When a held blood tube is turned upside down, its cap must not slide far out of the clip, and this part stops it; the tube weighs up to 30 g, a jam can push it up with 50 N, and 1,200 parts are needed a year. Measured from the tube's axis and from the holder's flat top face, that face runs from 38.3 to 9 mm behind the axis, is 14 mm wide but only 7 mm wide in its last 6.5 mm, and has M2 threads 31 and 20 mm behind the axis. The cap is up to 16 mm across and its top is up to 15 mm above the face; the tube enters and leaves horizontally from the front, so nothing may stand in front of or beside the cap.

The cap must be free at the front and sides, so the guard comes up behind it and leans over. A single strip does this, with one bend at the holder and one above. It is 6 mm wide, to stay within the 7 mm end of the holder.

The upright stands 12.5 mm behind the axis, 4.1 mm clear of the largest cap. From there the strip slopes upward over the cap and ends about 1 mm past the axis. The gap to the rear edge of the largest cap is a little over 1 mm, so an inverted tube with that cap can slip only that far; a lower cap leaves more.

The tube's 0.3 N hardly loads it, but hands and misplaced tubes will knock it. Spring-hard 301, 0.8 mm thick, gives way to light knocks and returns. Square corners at its free end could tear a glove and cut the hand, so they are rounded to 2 mm, and all edges are deburred. A 50 N jam puts about 880 N mm on its 0.64 mm³ at the front screw's head, which is past yield; the guard then bends and is replaced. Hard strip cracks in tight bends, so the inside radii are 3.2 mm, four times the thickness. It is cut from strip and bent on a press brake, as 1,200 a year do not pay for a multi-slide's tools.

CAD program (CadQuery, mm):

```python
"""Cap guard. Stands behind the tube and leans over its cap.

The origin lies 82.5 mm behind the tube's axis and 20.5 mm above the holder's top face; y points to the front, z up."""

import math
import cadquery as cq

CLEARANCE = {2: 2.4, 2.5: 2.9, 3: 3.4}
HOLDER_Z = (-34.5, -20.5)
GUARD_T, GUARD_R, GUARD_W, GUARD_FROM, GUARD_Y, GUARD_RISE, GUARD_LEAN, GUARD_L = 0.8, 3.2, 6, 48, 70, 14, 64, 15
GUARD_END_R = 2  # at the free end's corners, which hands knock; all edges are deburred too


def corners(*points):
    """Selects the edges along x that pass through the given (y, z) points."""
    first, second = (cq.selectors.NearestToPointSelector((0, y, z)) for y, z in points)
    return first + second


z, lean = HOLDER_Z[1] + GUARD_T / 2, math.radians(GUARD_LEAN)
half = GUARD_T / 2
miter = half * math.tan(lean / 2)
top = z + GUARD_RISE
end_y, end_z = GUARD_Y + GUARD_L * math.sin(lean), top + GUARD_L * math.cos(lean)
end_dy, end_dz = half * math.cos(lean), half * math.sin(lean)

# The bends' corners, on the inside and the outside of each fold
inside = (GUARD_Y - half, z + half), (GUARD_Y + half, top - miter)
outside = (GUARD_Y + half, z - half), (GUARD_Y - half, top + miter)

guard = (
    cq.Workplane("YZ")
    .polyline(
        [
            (GUARD_FROM, z - half),
            outside[0],
            inside[1],
            (end_y + end_dy, end_z - end_dz),
            (end_y - end_dy, end_z + end_dz),
            outside[1],
            inside[0],
            (GUARD_FROM, z + half),
        ]
    )
    .close()
    .extrude(GUARD_W / 2, both=True)
)
guard = guard.edges(corners(*inside)).fillet(GUARD_R)
guard = guard.edges(corners(*outside)).fillet(GUARD_R + GUARD_T)
guard = guard.faces(">Y").edges("not |X").fillet(GUARD_END_R)

screw_holes = (
    cq.Workplane("XY", origin=(0, 57, HOLDER_Z[1]))
    .rarray(1, 11, 1, 2)
    .circle(CLEARANCE[2] / 2)
    .extrude(GUARD_T)
)

result = guard.cut(screw_holes)
```
